Design the lower half of a pool robot's turning outlet head, which is also the pump's casing. The jet drives the robot, so the head must let 75 litres a minute out level at about 3 m/s. It also has to turn itself with at least 0.1 N m. The water's swirl gives 0.06; the rest must come from the jet.

Heights are from the top of the 55 mm sliding ring that it rests on. The impeller is 44 mm across, from 8.9 to 22.5. An upper half will follow your outline: it joins at 17, its ceiling is at 31.5, and a vane and roundings there take an eighth of the outlet. A floating PTFE bush, 48 mm across, has a flange of 53.5 x 1.8 mm whose top must lie at 5.6, above your floor. Fixed fins below reach 0.5, out to radius 70.5. A pawl, 16 mm wide, hangs on a 3 x 22 mm pin at radius 81.5, height 1.5, just outside the mouth.

Owners like to see the pump. 50,000 a year.

At 3 m/s the flow needs 1.25 / 3 = 0.42 dm³ per metre, or 420 mm². A spout 18 mm wide and 26.5 mm high between floor and ceiling has 477 mm², and about 420 after the vane and roundings.

The jet pushes with 3.7 N. Skewing the spout by 9° moves its line 12 mm off the axis and adds 0.045 N m, for 0.105 in all. A slanted flank leads the swirl from the chamber, 53 mm in outside radius, into the spout.

The part is clear polycarbonate with 2.5 mm walls, from a mould whose core runs out through the mouth. The floor's inside lies at 5, so the bush's flange stands 0.6 mm proud of it. A round boss below rests on the sliding ring. Out to radius 75 the rest of the underside is at 2.5, clear of the fins.

Two lugs hold the pawl's pin in 3.24 mm holes, made by two slides. The slides must also shape the ends of the spout's walls above the lugs, for these lean out by 0.13 mm and would catch on the core. A tongue, 1.2 mm high, and four screw bosses take the upper half.

CAD program (build123d, mm):

```python
"""Head bottom. Here z counts from the pool's floor: the top of the sliding ring, the brief's zero, lies at z = 141."""

import functools
import math
from build123d import *

DRAFT = 0.6
SLOPE = math.tan(math.radians(DRAFT))
PLAY = 0.3  # between mouldings that pass each other
PILOT = 2.45
BOSS = 6.6
PIN_D = 3
PIN_RUN = PIN_D + 0.24
DOME_TOP = 139.5
RETAINER_R = 26.5
SLIDING_T = 1.5
HEAD_R = 53
HEAD_WALL = 2.5
HEAD_FLOOR = 143.5
HEAD_SPLIT = 158
BUSH_D = 48
BUSH_FLANGE_D = 2 * RETAINER_R + 0.5
BUSH_FLANGE_T = 1.8
BUSH_PROUD = 0.6  # above the head's floor
BUSH_TOP = HEAD_FLOOR + HEAD_WALL + BUSH_PROUD
MOUTH_Y, MOUTH_W, JET_SKEW = 78, 18, 9  # the skewed jet passes the head's axis at 12, and turns the head the same way as the swirl
HEAD_SCREW_R = 56.2
HEAD_SCREWS = (5, 135, 215, 290)
PAWL_Y = 81.5
PAWL_Z = 142.5
PAWL_W = 16


def turned(*angles):
    """Places about the upright axis."""
    return Locations(*[Rot(0, 0, angle) for angle in angles])


def circle_of(radius, angles):
    return [(radius * math.cos(math.radians(a)), radius * math.sin(math.radians(a))) for a in angles]


class Post(BasePartObject):
    """A round boss or core pin, d across at z0, which narrows by the draft toward z1."""

    def __init__(self, d, z0, z1, draft=DRAFT, mode=Mode.ADD):
        plane, length = Plane((0, 0, z0), x_dir=(1, 0, 0), z_dir=(0, 0, z1 - z0)), abs(z1 - z0)
        tip = d / 2 - length * math.tan(math.radians(draft))
        super().__init__(Solid.make_cone(d / 2, tip, length, plane) if draft else Solid.make_cylinder(d / 2, length, plane), mode=mode)


class Block(BasePartObject):
    """A rib, pad or pocket that spans xs and ys at z0 and narrows by the draft toward z1."""

    def __init__(self, xs, ys, z0, z1, draft=DRAFT, mode=Mode.ADD):
        lean = abs(z1 - z0) * math.tan(math.radians(draft))
        rims = [Wire.make_polygon([(xs[0] + e, ys[0] + e, z), (xs[1] - e, ys[0] + e, z), (xs[1] - e, ys[1] - e, z), (xs[0] + e, ys[1] - e, z)]) for z, e in ((z0, 0), (z1, lean))]
        sides = [Face(Wire.make_polygon([a @ 0, a @ 1, b @ 1, b @ 0])) for a, b in zip(rims[0].order_edges(), rims[1].order_edges())]
        super().__init__(Solid(Shell([*map(Face, rims), *sides])).fix(), mode=mode)


class Drafted(BasePartObject):
    """A sketch extruded by length along its normal, narrowing by the draft."""

    def __init__(self, sketch, length, draft=DRAFT, mode=Mode.ADD):
        face = sketch.face()
        way = face.normal_at() * math.copysign(1, length)
        prism = Solid.extrude(face, way * abs(length))
        sides = [f for f in prism.faces() if abs(f.normal_at().dot(way)) < 0.5]
        super().__init__(prism.draft(sides, Plane(face.center(), z_dir=way), draft), mode=mode)


def span(width, middle=0):
    return middle - width / 2, middle + width / 2


def along_x(z=0, y=0):
    return Location((0, y, z), (0, 90, 0))


HEAD_PLACES = circle_of(HEAD_SCREW_R, HEAD_SCREWS)
LUG_X = PAWL_W / 2 + PLAY  # inner face of the pawl's lugs


def head_plan(inset, z=HEAD_SPLIT):
    """The pump chamber and its skewed spout, which is drawn on past the mouth."""
    r, lean = HEAD_R - inset, math.radians(60)  # of the flank that leads the swirl out
    left, right = span(MOUTH_W + 2 * (HEAD_WALL - inset), -MOUTH_Y * math.sin(math.radians(JET_SKEW)))
    touch, tongue = (r * math.cos(lean), r * math.sin(lean)), (left, math.sqrt(r * r - left * left))
    knee = (right, touch[1] + (touch[0] - right) / math.tan(lean))
    with BuildSketch(Plane.XY.offset(z).rotated((0, 0, -JET_SKEW))) as plan:
        with BuildLine():
            Polyline(touch, knee, (right, MOUTH_Y + 30), (left, MOUTH_Y + 30), tongue)
            ThreePointArc(tongue, (0, -r), touch)
        make_face()
        fillet(plan.vertices().sort_by_distance((*tongue, 0))[0], 8 + inset)
        fillet(plan.vertices().sort_by_distance((*knee, 0))[0], 10 + inset)
    return plan.sketch


def head_half(inset, end, edge):
    """The head's outside, or the room in it, from the split to the height end."""
    with BuildPart() as half:
        Drafted(head_plan(inset), end - HEAD_SPLIT, draft=1)
        fillet(half.faces().sort_by_distance((0, 0, end))[0].edges(), edge)
    return half.part


@functools.cache
def make_head_bottom():
    w, cut = HEAD_WALL, Mode.SUBTRACT
    with BuildPart() as head:
        add(head_half(0, HEAD_FLOOR, 3))
        extrude(head_plan(1.4), 1.2)  # tongue
        with turned(*HEAD_SCREWS):
            Block((HEAD_R - 2, HEAD_SCREW_R), span(BOSS - 2), HEAD_SPLIT, HEAD_SPLIT - 9)
        with Locations(*HEAD_PLACES):
            Post(BOSS, HEAD_SPLIT, HEAD_SPLIT - 9.5)
            Post(PILOT, HEAD_SPLIT, HEAD_SPLIT - 7.6, mode=cut)
        add(head_half(w, HEAD_FLOOR + w, 0.6), mode=cut)
        extrude(head_plan(w), 2, mode=cut)
        split(bisect_by=Plane((0, MOUTH_Y, HEAD_FLOOR + w), z_dir=(0, -1, SLOPE)))
        Post(BUSH_FLANGE_D + 3.4, HEAD_FLOOR + 1, DOME_TOP + SLIDING_T)
        Post(BUSH_D + 0.35, HEAD_FLOOR + w, DOME_TOP, mode=cut)
        Post(BUSH_FLANGE_D + 0.6, HEAD_FLOOR + w, BUSH_TOP - BUSH_FLANGE_T, mode=cut)
        for side in (-1, 1):
            Block(span(3, side * (LUG_X + 1.5)), (MOUTH_Y - 3, PAWL_Y + 3.6), HEAD_FLOOR + w, PAWL_Z - 3.5)
        with Locations(along_x(PAWL_Z, PAWL_Y)):
            Cylinder(PIN_RUN / 2, 2 * PAWL_W, mode=cut)
    return head.part


def point(place, *local):
    return [round(v, 3) for v in (place * Pos(*local or (0, 0, 0))).position]


def way(place, *local):
    return [round(b - a, 3) for a, b in zip(point(place), point(place, *local))]


result = make_head_bottom()
```
